A mini gripper hangs in its bracket by a hollow aluminium stem, and this nut clamps it there. The stem is threaded M8 x 0.75. From the gripper's mounting face it is 12.2 mm long, with thread from 1.2 mm to the tip. An M5 air port is bored into its end.

Brackets are 1.5 to 6 mm thick and have an 8.2 mm hole. Tightening is limited to 2 N m to spare the stem. Grippers sit side by side at 20 mm pitch, and a spanner must get between them.

Hire staff refit these often, in damp halls, and will not look which way round the nut goes. Make 2,000 a year.

At 2 N m the clamp force is about 2 / (0.2 × 0.008) = 1,250 N, so a thin nut is enough. It is 2.7 mm thick, which gives about three full threads. On a 6 mm bracket that leaves 3.5 mm of stem beyond it.

Hexagon bar, 11 mm across flats, supplies the spanner faces without milling. The corners measure 12.7 mm, so 7.3 mm stays free between neighbours. The flat bearing face is 10.6 mm in diameter and overlaps the 8.2 mm hole by 1.2 mm all round: 1,250 / 35.4 = 35 MPa on the bracket.

Stainless 303 resists the damp and turns well. The bar is coned, drilled, tapped and parted, then the second face is coned in a collet. Both faces have the same 40° cone and the same 8.1 mm thread mouth, so the nut works either way round and starts easily on a fine thread.

The part in CadQuery (millimetres):

```python
"""Locknut. Thin hexagon nut on z = 0, coned on both faces."""

from math import cos, radians, tan
import cadquery as cq

SHANK_D = 8
NUT_AF, NUT_T = 11, 2.7
NUT_FACE_D, NUT_ANGLE = 10.6, 40
NUT_MOUTH_D, NUT_MOUTH_ANGLE = 8.1, 120

cones_meet = NUT_FACE_D / 2 + NUT_T / 2 / tan(radians(NUT_ANGLE))
cones = (
    cq.Workplane("XZ")
    .polyline([(0, 0), (NUT_FACE_D / 2, 0), (cones_meet, NUT_T / 2), (NUT_FACE_D / 2, NUT_T), (0, NUT_T)])
    .close()
    .revolve(360, (0, 0, 0), (0, 1, 0))
)
nut = (
    cq.Workplane("XY")
    .polygon(6, NUT_AF / cos(radians(30)))
    .extrude(NUT_T)
    .intersect(cones)
    .faces("<Z")
    .workplane(origin=(0, 0, 0))
    .cskHole(SHANK_D, NUT_MOUTH_D, NUT_MOUTH_ANGLE)
    .faces(">Z")
    .workplane(origin=(0, 0, NUT_T))
    .cskHole(SHANK_D, NUT_MOUTH_D, NUT_MOUTH_ANGLE)
)

result = nut
```
